This covers the leading half of a serving robot's base. Positions are (x, y, z) from the floor under the robot's centre; y is ahead. 2,000 a year.

- It meets the other half at y 0, a bumper at z 72 and a tray at z 358.
- The bumper's outline is a 510 mm bowed square, and can move in by 5.5 mm.
- M4 threads face ahead at (±163, 202, 118) and (±48, 191, 325).
- A column, 122 wide, passes up from y 146 to 191.
- A lidar, 60 mm square at y 180, scans level at z 222.
- A camera, 84 × 22 mm, ends at (0, 239, 118), and must never be pressed.
- Range sensors with 18° views look out at (±80, 236.5, 100), turned 6° outward; (±193.5, 181, 100), 48°; and (±105, 203.5, 325), 10° and dipping 20°.
- Warm air must escape.
- Guests may push with 100 N.

So many openings in a curved skin call for injection moulding, and ABS with a 3 mm wall takes knocks. The main aim is a mould without slides, so no opening may stand in the way of the tool's straight pull.

The lidar gets a groove across the whole front, 18 mm high at its root, and stands up through its floor. Each range sensor has a round seat square to its own view, with a funnel wide enough for both that view and the pull. A hood surrounds the camera with 1 mm to spare, so a push on the cover passes it by.

The skin starts 7 mm inside the bumper's outline, which leaves 1.5 mm when the bumper is fully in. At the seam, an outer lip 1.4 mm thick laps over the other half and hides the gap.

Four deep bores take the screws to their threads. Twelve slots, 56 × 4 mm, let the air out on either side of the column. The gate is on the lower edge, close above the bumper.

CAD program (CadQuery, mm):

```python
"""Rear cover. It is the leading half all the same: front and rear are named from the trays' open side, which looks toward -y."""

import math
import cadquery as cq

Y, Z = cq.Vector(0, 1, 0), cq.Vector(0, 0, 1)
SIDES = (-1, 1)  # left and right
CLEAR = {3: 3.4, 4: 4.5, 5: 5.5, 6: 6.6}  # clearance holes, ISO 273 medium
DRAFT = 1
BASE_HALF, BASE_SIDE_R, BASE_CORNER_R = 255, 750, 182
COVER_WALL, COVER_Z0, COVER_Z1, COVER_EDGE_R = 3, 72.5, 357.5, 6  # the covers end on the bumper's ledge, and slide off over it
COVER_PROFILE = [(7, 50), (7.5, 188, 100), (30.5, 306, 250), (33.4, 365)]  # inset, height, blend
COVER_LAP, COVER_FLANGE, LID_Y = 3, 42, 116
SEAM = 0.4
CAP_X = 163
CAP_Z = 118
CAP_D = 16
CAP_SEAT_Y = 204.5
GROOVE_Y, GROOVE_Z, GROOVE_H = 125, 222, 18  # the lidar's groove
VENT_X, VENT_Z, VENT_L, VENT_W, VENT_PITCH, VENT_ROWS = 108, 250, 56, 4, 9, 6
REAR_SCREW_Z, SCREW_BORE = 325, 9.5
EYE_D, EYE_WALL, EYE_SPREAD = 12, 2.5, 8
SKIRT_EYES = [(-193.5, 181, 100, 48, 0), (-80, 236.5, 100, 6, 0), (80, 236.5, 100, 6, 0), (193.5, 181, 100, 48, 0)]  # place, turn outward, dip
AHEAD_EYES = [(s * 105, 203.5, 325, 10, 20) for s in SIDES]  # an 18 degree view: a step down 700 before the leading casters reads 30 % longer than the floor
SPINE_HALF = 61
SPINE_Y1 = 191
BACK_SCREW_X = 48
BACK_SEAT = 3
CAMERA_W = 84
CAMERA_H = 22
CAMERA_T = 11
CAMERA_R = 9
HOOD_GAP, HOOD_LAP, HOOD_WALL = 1, 2, 2  # the rear cover's hood stands clear round the camera's nose, and can't press on it
CAP_CLEAT_Y = 202
CAMERA_CLEAT_Y = 228
LIDAR_Y = 180
LIDAR_W = 60


def tan(degrees):
    return math.tan(math.radians(degrees))


def polar(r, angle, z=0):
    return cq.Vector(r * math.cos(math.radians(angle)), r * math.sin(math.radians(angle)), z)


def peg(at, d, length, draft=0):
    """A round boss or hole along +y, which narrows by its draft as it runs that way."""
    if draft:
        return cq.Workplane(obj=cq.Solid.makeCone(d / 2, d / 2 - length * tan(draft), length, cq.Vector(*at), Y))
    return cq.Workplane("ZX", origin=at).circle(d / 2).extrude(length)


def block(x0, x1, y0, y1, z0, z1):
    return cq.Workplane("XY", origin=(x0, y0, z0)).box(x1 - x0, y1 - y0, z1 - z0, centered=False)


def across(points, half=300):
    """A side view, with corners (y, z), drawn out across the product."""
    return cq.Workplane("YZ", origin=(-half, 0, 0)).polyline(points).close().extrude(2 * half)


def passage(half0, y0, half1, y1, r, z, height):
    """An upright way through, from one half width to another, with round corners at its far end."""
    points = [(half0, y0), (half1, y1), (-half1, y1), (-half0, y0)]
    body = cq.Workplane("XY", origin=(0, 0, z)).polyline(points).close().extrude(height)
    return body.faces(">Y").edges("|Z").fillet(r)


def plan(half, side_r, corner_r):
    """An outline of eight tangent arcs (centre, radius, from, to): four sides from +x round to -y, and the corner after each."""
    back, reach = side_r - half, side_r - corner_r
    hub = (math.sqrt(2 * reach**2 - back**2) - back) / 2
    turn = math.degrees(math.atan2(hub, hub + back))
    arcs = []
    for a in (0, 90, 180, 270):
        arcs.append((polar(back, a + 180), side_r, a - turn, a + turn))
        arcs.append((polar(hub * math.sqrt(2), a + 45), corner_r, a + turn, a + 90 - turn))
    return arcs


def outline(arcs, inset, z=0):
    edges = []
    for centre, r, start, end in arcs:
        points = [centre + polar(r - inset, a, z) for a in (start, (start + end) / 2, end)]
        edges.append(cq.Edge.makeThreePointArc(*points))
    return cq.Face.makeFromWires(cq.Wire.assembleEdges(edges))


def side_line(plane, profile):
    """An open line through corners (inset, z), with an arc at each corner (inset, z, radius)."""
    spots = [cq.Vector(p[0], p[1], 0) for p in profile]
    line = cq.Workplane(plane).moveTo(spots[0].x, spots[0].y)
    for k in range(1, len(profile) - 1):
        here, r = spots[k], profile[k][2]
        back, on = (spots[k - 1] - here).normalized(), (spots[k + 1] - here).normalized()
        half = back.getAngle(on) / 2
        start = here + back * (r / math.tan(half))
        middle = here + (back + on).normalized() * (r / math.sin(half) - r)
        end = here + on * (r / math.tan(half))
        line = line.lineTo(start.x, start.y).threePointArc((middle.x, middle.y), (end.x, end.y))
    return line.lineTo(spots[-1].x, spots[-1].y)


def swept(arcs, profile):
    """The body whose side is a profile of corners (inset, z), led all round an outline."""
    faces = [outline(arcs, *profile[0]), outline(arcs, *profile[-1])]
    inside = 100  # the back of each revolved rim, well within the body
    for centre, r, start, end in arcs:
        way = polar(1, start)
        plane = cq.Plane(centre + way * r, way * -1, Z.cross(way))
        rim = (
            side_line(plane, profile)
            .lineTo(inside, profile[-1][1])
            .lineTo(inside, profile[0][1])
            .close()
            .revolve(end - start, (r, 0), (r, 1))
        )
        faces += rim.faces("not (%PLANE or %CYLINDER)").vals()
    return cq.Workplane(obj=cq.Solid.makeSolid(cq.Shell.makeShell(faces)))


BASE = plan(BASE_HALF, BASE_SIDE_R, BASE_CORNER_R)


def tub(depth):
    """The rear half of the base, that deep under its skin; it runs a little past the seam."""
    top = lambda y: COVER_Z1 - depth - y * tan(DRAFT)
    body = swept(BASE, [(p[0] + depth, *p[1:]) for p in COVER_PROFILE])
    body = body.intersect(across([(-10, 40), (300, 40), (300, top(300)), (-10, top(-10))]))
    return body.faces(">Z").edges("not %LINE").fillet(COVER_EDGE_R - depth)


def under_cover():
    return across([(-20, 30), (BASE_HALF, 30), (BASE_HALF, COVER_Z0), (-20, COVER_Z0 + 2.7)])


def top_openings():
    """What is open in the top of the cover: all that the tray hides, and the spine's way."""
    middle = cq.Workplane(obj=cq.Solid.extrudeLinear(outline(BASE, COVER_FLANGE, COVER_Z1 - 15), Z * 30))
    middle = middle.intersect(block(-300, 300, -300, LID_Y, 0, 400))
    spine = passage(SPINE_HALF + 3, LID_Y - 1, SPINE_HALF + 1, SPINE_Y1 + 2, 4, COVER_Z1 - 15, 30)
    return [middle, spine]


def cover_shell():
    """The wall of the cover, with its half of the lap at the seam."""
    shell = tub(0).cut(tub(COVER_WALL)).cut(under_cover())
    for opening in top_openings():
        shell = shell.cut(opening)
    shell = shell.cut(block(-300, 300, -20, SEAM / 2, 0, 400))
    return shell.cut(tub(COVER_WALL / 2 - 0.1).intersect(block(-300, 300, -9, COVER_LAP + SEAM, 0, 400)))


def cap_bosses():
    return [peg((s * CAP_X, CAP_CLEAT_Y, CAP_Z), CAP_D + 4.5, 40, -DRAFT) for s in SIDES]


def cap_bores():
    bores = [peg((s * CAP_X, CAP_SEAT_Y, CAP_Z), CAP_D, 40, -0.6) for s in SIDES]
    return bores + [peg((s * CAP_X, CAP_CLEAT_Y, CAP_Z), CLEAR[4], 5) for s in SIDES]


def groove(grow):
    near, far = GROOVE_H / 2 + grow, GROOVE_H / 2 + grow + (300 - GROOVE_Y) * tan(DRAFT)
    body = across([(GROOVE_Y - grow, GROOVE_Z - near), (300, GROOVE_Z - far), (300, GROOVE_Z + far), (GROOVE_Y - grow, GROOVE_Z + near)])
    return body.faces("<Y").edges("|X").fillet(2 + grow)


def lidar_way():
    """The lidar stands up through the groove's floor."""
    half = LIDAR_W / 2 + 3
    return passage(half + 5, GROOVE_Y - 5, half, LIDAR_Y + half, 12, GROOVE_Z - GROOVE_H / 2 - 10, GROOVE_H + 7.8)


def eye(x, y, z, turn, dip):
    """The seat of a sensor's window in the rear cover; it looks out. A level one stands upright."""
    look = polar(math.cos(math.radians(dip)), 90 - math.copysign(turn, x), -math.sin(math.radians(dip)))
    return cq.Plane((x, y, z), look.cross(Z) if dip else Z, look)


COVER_EYES = [eye(*sizes) for sizes in SKIRT_EYES + AHEAD_EYES]


def funnel(seat, wall, length=30):
    """It opens from a window's seat, wide enough for the sensor's view and for the mould's pull."""
    view, pull = seat.zDir * length, Y * (length / seat.zDir.y)
    far, r = cq.Plane(seat.origin + (view + pull) * 0.5, seat.xDir, seat.zDir), EYE_D / 2 + wall
    near_rim = cq.Workplane(seat).circle(r).val()
    far_rim = cq.Workplane(far).circle(r + (view - pull).Length / 2 + length * tan(EYE_SPREAD)).val()
    return cq.Workplane(obj=cq.Solid.makeLoft([near_rim, far_rim], True))


def hood(wall):
    grow = HOOD_GAP + wall
    face = cq.Sketch().rect(CAMERA_H + 2 * grow, CAMERA_W + 2 * grow).vertices().fillet(CAMERA_R + grow)
    return cq.Workplane("ZX", origin=(0, CAMERA_CLEAT_Y + CAMERA_T - HOOD_LAP, CAP_Z)).placeSketch(face).extrude(14, taper=-5)


def rear_cover_bosses():
    return [
        groove(COVER_WALL),
        *cap_bosses(),
        *(peg((s * BACK_SCREW_X, SPINE_Y1, REAR_SCREW_Z), SCREW_BORE + 4.5, 40, -DRAFT) for s in SIDES),
        hood(HOOD_WALL),
        *(funnel(seat, EYE_WALL) for seat in COVER_EYES),
    ]


def rear_cover_openings():
    return [
        groove(0),
        *cap_bores(),
        *(peg((s * BACK_SCREW_X, SPINE_Y1 + BACK_SEAT, REAR_SCREW_Z), SCREW_BORE, 40, -DRAFT) for s in SIDES),
        *(peg((s * BACK_SCREW_X, SPINE_Y1, REAR_SCREW_Z), CLEAR[4], 5) for s in SIDES),
        hood(0),
        *(funnel(seat, 0) for seat in COVER_EYES),
    ]


cover = cover_shell()
within = tub(1)  # the bosses end just under the skin
for boss in rear_cover_bosses():
    cover = cover.union(within.intersect(boss))
for opening in rear_cover_openings():
    cover = cover.cut(opening)
cover = cover.cut(lidar_way())
vents = (
    cq.Workplane("ZX", origin=(0, 170, 0))
    .pushPoints([(VENT_Z + k * VENT_PITCH, s * VENT_X) for s in SIDES for k in range(VENT_ROWS)])
    .slot2D(VENT_L, VENT_W, 90)
    .extrude(80)
)

result = cover.cut(vents)
```
